A stacking portal's head is held to each hollow column by four M12 bolts, which pass right through the column's 80 mm depth. The column's walls are only 4 mm thick, and each bolt is tightened to 25 kN. This part must take that force from wall to wall, so that the column keeps its shape and the joint stays tight. The holes in the column can be cut to suit it. The hall is hosed down, and water must not get into the column along the bolts. Eight go into each portal, forty a year.

Tightening a bolt across a hollow column would dent its 4 mm walls and lose the preload. A tube round the bolt carries the force instead.

I use stainless 304 tube of 20 mm outside and 3 mm wall. Its section is 160 mm², so 25 kN presses it with 156 MPa, below the 210 MPa at which the steel yields. With a 2 mm wall the section would be 113 mm² and the stress 221 MPa, which is too much. The 14 mm bore leaves the M12 bolt 2 mm of room to pass through.

The sleeve is sawn to 80 mm, the column's full depth, so its ends lie flush with both faces. A weld round each end holds it and shuts the water out. Both welds are then ground flush with the column, so that the portal's head and the bolt heads press on the sleeve and not on a bead.

CAD program (build123d, mm):

```python
"""Column sleeve."""

import math
from build123d import *

CUT = Mode.SUBTRACT
UPRIGHT = (Align.CENTER, Align.CENTER, Align.MIN)


def sin(angle):
    return math.sin(math.radians(angle))


def cos(angle):
    return math.cos(math.radians(angle))


TUBE_160X80 = {"type": "box", "w": 160, "h": 80, "wall": 4, "r": 6}
CRUSH_12 = {"type": "tube", "d": 20, "wall": 3}


def on(point, way, across=None):
    """The place whose z points along way."""
    return Location(Plane(origin=point, x_dir=across, z_dir=way))


def drill(d, points, way, depth):
    if points:
        with Locations(*[on(point, way) for point in points]):
            Cylinder(d / 2, depth, align=UPRIGHT, mode=CUT)


def prism(plane, sketch, start, end, mode=Mode.ADD):
    extrude(plane.offset(start) * sketch, amount=end - start, dir=plane.z_dir, mode=mode)


def sawn(stock, length, start=0, end=0):
    """A length of stock along z; its ends are mitred about y."""
    spare = 200
    prism(Plane.XY, stock_section(stock), -spare * bool(start), length + spare * bool(end))
    if start:
        split(bisect_by=Plane((0, 0, 0), z_dir=(-sin(start), 0, cos(start))), keep=Keep.TOP)
    if end:
        split(bisect_by=Plane((0, 0, length), z_dir=(-sin(end), 0, cos(end))), keep=Keep.BOTTOM)


def stock_section(stock):
    with BuildSketch() as sketch:
        if "d" in stock:
            Circle(stock["d"] / 2)
            if "wall" in stock:
                Circle(stock["d"] / 2 - stock["wall"], mode=CUT)
        elif stock["type"] == "box":
            RectangleRounded(stock["w"], stock["h"], stock["r"])
            RectangleRounded(stock["w"] - 2 * stock["wall"], stock["h"] - 2 * stock["wall"], stock["r"] - stock["wall"], mode=CUT)
        elif stock["type"] == "polygon":
            Polygon(*stock["outline"], align=None)
        elif stock["type"] == "angle":
            Rectangle(stock["w"], stock["wall"], align=Align.MIN)
            Rectangle(stock["wall"], stock["h"], align=Align.MIN)
        else:
            Rectangle(stock["w"], stock["h"])
    return sketch.sketch


stock = CRUSH_12
length = TUBE_160X80["h"]
start = 0
end = 0
holes = ()

with BuildPart() as part:
    sawn(stock, length, start, end)
    for hole in holes:
        drill(*hole)

result = part.part
```
